This part turns a steering horn (18-tooth spline 7.9 across, M3 screw) and carries 2.94 N m and 118 N sideways at its tip, 22.2 mm above the datum, the underside of its lower bearing; 20,000 are needed a year. That bearing, 8 x 16 x 4, sits on a fixed post; an upper one, 8 x 14 x 3.5, starts at 10.5, with an O-ring from 14 to 15.3 and the cover's top at 16.3. A 12-tooth pinion (module 0.7, shift +0.4, from 0.1 to 6.7) drives it from 15.4 away, below a 21.1 mm wheel that reaches 10.2, all in a 23.6 mm round room. Stop faces from 6.6 up and 7.1 outward lie 2 mm beyond the radial lines at ±95° from the side away from the pinion, and a slit sensor shaft, 4 mm with one flat (3.0 across, parallel to the slit, and facing the pinion at mid-travel), rises to 8.2 and must follow without play.

Wheel, stop, shaft and spline share one torque path, so they are one piece, metal injection moulded, tapped, case-hardened, ground at the bearing seats and blackened.

The centres give 32 teeth. The lower bearing sits inside the wheel and leaves a 2 mm rim under the teeth. The stop lug, 4 wide and 11.3 in radius, stands on three teeth that never reach the mesh.

The shaft is 9.2 up to a shoulder at 10.3, thin enough to pass the neighbouring wheel, and leaves 0.2 of end play under the upper bearing. Above it the journal is 7.995, so the bearing slides on by hand. The spline's crests are smaller than the journal, and a cone in its valleys leads O-ring and bearing on.

The sensor's socket narrows to 2.92 at the prongs' tips, which squeezes them by 0.08. About 3 mm of solid steel separates it from the horn screw's hole.

The part in build123d (millimetres):

```python
"""Output gear. With stock: as moulded, with that much to grind off the bearing seats, and the screw's hole cored."""

from collections import namedtuple
from math import acos, cos, pi, radians, sin, tan
from build123d import *

DRAFT = 0.5
Mesh = namedtuple("Mesh", "module pinion wheel face z backlash")
MESH_4 = Mesh(0.7, 12, 32, 6, 37.8, 0.07)
PRESSURE_ANGLE, SHIFT, PINION_THIN = 20, 0.4, 0.05  # pinions +SHIFT and PINION_THIN modules thin; wheels -SHIFT, with the rest of the backlash
RING_PLAY = 0.005
LEAD_IN = 0.3
TIP_Z, SPLINE_Z, SPLINE_D, SPLINE_TEETH, SPLINE_DEPTH = 60, 53.1, 7.9, 18, 0.5  # horn spline, 18 teeth
HORN_THREAD, HORN_THREAD_L, HORN_HOLE_L, HORN_SINK_D = 3, 7, 9.5, 3.9  # M3 horn screw
Bearing = namedtuple("Bearing", "d w inner outer")
BEARING_BORE = 8
LOWER = Bearing(16, 4, 10, 14.4)  # 618/8: static rating 590 N, for 365 N at stall on a horn of 25
SHOULDER_D = 9.2
SHOULDER_Z = 48.1
LUG_W, LUG_R, LUG_Z = 4, 11.3, 47.9
POT_SHAFT = 4
POT_FLAT = 3
POT_TIP_Z = 46
PRONG_PINCH = 0.04
SOCKET_PLAY = 0.05
SOCKET_DRAFT = 1.5
FROM_BASE = (Align.CENTER, Align.CENTER, Align.MIN)


def up(z):
    """A sketch plane that extrudes upward from z."""
    return Plane.XY.offset(z)


def half_section(points):
    """A section through the z axis, from (radius, z) points, to revolve."""
    with BuildSketch(Plane.XZ) as section:
        with BuildLine():
            Polyline(points, close=True)
        make_face()
    return section.sketch


def seat(d, mouth, floor, lead=LEAD_IN):
    """The room of a round seat on the z axis, with a lead-in at its mouth."""
    inward = lead if floor > mouth else -lead
    with BuildPart() as room:
        revolve(half_section([(0, mouth), (d / 2 + lead * 0.6, mouth), (d / 2, mouth + inward), (d / 2, floor), (0, floor)]), Axis.Z)
    return room.part


Teeth = namedtuple("Teeth", "module count shift thin")


def wheel_teeth(mesh):
    return Teeth(mesh.module, mesh.wheel, -SHIFT, mesh.backlash - PINION_THIN * mesh.module)


def tip_d(teeth):
    return teeth.module * (teeth.count + 2 + 2 * teeth.shift)


def gear_outline(teeth):
    """Involute teeth, the first one on +x."""
    module, count, shift, thin = teeth
    alpha, pitch = radians(PRESSURE_ANGLE), module * count / 2
    base, tip = pitch * cos(alpha), tip_d(teeth) / 2
    root = tip - 2.25 * module
    involute = lambda r: tan(acos(base / r)) - acos(base / r) if r > base else 0
    half = lambda r: (pi / 2 + 2 * shift * tan(alpha) - thin / module) / count + involute(pitch) - involute(r)
    point = lambda r, angle: (r * cos(angle), r * sin(angle))
    radii = [root + (tip - root) * k / 6 for k in range(7)]
    with BuildSketch() as outline:
        with BuildLine():
            for k in range(count):
                at, gap = 2 * pi * k / count, 2 * pi * (k + 0.5) / count
                Spline([point(r, at - half(r)) for r in radii])
                ThreePointArc(point(tip, at - half(tip)), point(tip, at), point(tip, at + half(tip)))
                Spline([point(r, at + half(r)) for r in reversed(radii)])
                ThreePointArc(point(root, at + half(root)), point(root, gap), point(root, 2 * gap - at - half(root)))
        make_face()
    return outline.sketch


stock = 0

shoulder, spline, tip = SHOULDER_Z - MESH_4.z, SPLINE_Z - MESH_4.z, TIP_Z - MESH_4.z
crest, valley = SPLINE_D / 2, SPLINE_D / 2 - SPLINE_DEPTH
polar = lambda r, k: (r * cos(2 * pi * k / SPLINE_TEETH), r * sin(2 * pi * k / SPLINE_TEETH))
with BuildPart() as gear:
    # the spline's rounded teeth, drafted and rounded off at the tip
    with BuildSketch(up(spline)):
        with BuildLine():
            for k in range(SPLINE_TEETH):
                ThreePointArc(polar(valley + 0.1, k - 0.36), polar(crest, k), polar(valley + 0.1, k + 0.36))
                ThreePointArc(polar(valley + 0.1, k + 0.36), polar(valley, k + 0.5), polar(valley + 0.1, k + 0.64))
        make_face()
    extrude(amount=tip - spline, taper=DRAFT)
    with BuildSketch(Plane.XZ) as crown:
        Rectangle(crest + 0.05, tip, align=Align.MIN)
        fillet(crown.vertices().group_by(Axis.Y)[-1].sort_by(Axis.X)[-1], 0.9)
    revolve(axis=Axis.Z, mode=Mode.INTERSECT)
    # wheel, shoulder and journal, with a cone in the spline's valleys that leads seal and bearing on
    extrude(gear_outline(wheel_teeth(MESH_4)), MESH_4.face)
    journal = (BEARING_BORE - RING_PLAY) / 2 + stock
    revolve(half_section([(0, MESH_4.face), (SHOULDER_D / 2 + 0.5, MESH_4.face), (SHOULDER_D / 2 + 0.05, MESH_4.face + 0.45), (SHOULDER_D / 2, shoulder),
                          (journal, shoulder), (journal, spline), (valley - 0.1, spline + 1.2), (0, spline + 1.2)]), Axis.Z)
    # the stop lug stands on three teeth that never come into mesh
    with BuildSketch():
        Rectangle(LUG_R + 1, LUG_W, align=(Align.MIN, Align.CENTER))
        Circle(LUG_R, mode=Mode.INTERSECT)
    extrude(amount=LUG_Z - MESH_4.z, taper=DRAFT)
    with BuildSketch(up(MESH_4.face)):
        Rectangle(LUG_R - 1.3, LUG_W + 0.8, align=(Align.MIN, Align.CENTER))
    extrude(amount=0.5, taper=45)
    # seat of the lower bearing, and the socket for the sensor's shaft, with one flat and a lead-in
    mouth = LOWER.w + 0.3
    add(seat(LOWER.d + RING_PLAY - 2 * stock, 0, LOWER.w), mode=Mode.SUBTRACT)
    Cylinder(LOWER.outer / 2, mouth, align=FROM_BASE, mode=Mode.SUBTRACT)
    # the socket's round stands off toward the flat, so that it grips only the tips of the two prongs, without play
    flare = (POT_TIP_Z - LEAD_IN - MESH_4.z - mouth) * tan(radians(SOCKET_DRAFT))
    for wider, depth, taper in ((flare, POT_TIP_Z + 0.5 - MESH_4.z - mouth, SOCKET_DRAFT), (flare + LEAD_IN, 0.6, 30)):
        with BuildSketch(up(mouth)):
            with Locations((-SOCKET_PLAY - PRONG_PINCH, 0)):
                Circle(POT_SHAFT / 2 + SOCKET_PLAY + wider)
            with Locations((POT_SHAFT / 2 - POT_FLAT + PRONG_PINCH - wider, 0)):
                Rectangle(POT_SHAFT, 2 * POT_SHAFT, align=(Align.MAX, Align.CENTER), mode=Mode.SUBTRACT)
        extrude(amount=depth, taper=taper, mode=Mode.SUBTRACT)
    # horn screw's thread
    core, thread = (HORN_THREAD - 0.5) / 2, HORN_THREAD / 2
    if stock:
        with Locations((0, 0, tip - HORN_HOLE_L)):
            Cone(core - 0.3, core - 0.2, HORN_HOLE_L, align=FROM_BASE, mode=Mode.SUBTRACT)
    else:
        revolve(half_section([(0, tip), (HORN_SINK_D / 2, tip), (thread, tip - HORN_SINK_D / 2 + thread), (thread, tip - HORN_THREAD_L),
                              (core, tip - HORN_THREAD_L), (core, tip - HORN_HOLE_L), (0, tip - HORN_HOLE_L - 0.6 * core)]), Axis.Z, mode=Mode.SUBTRACT)

result = gear.part
```
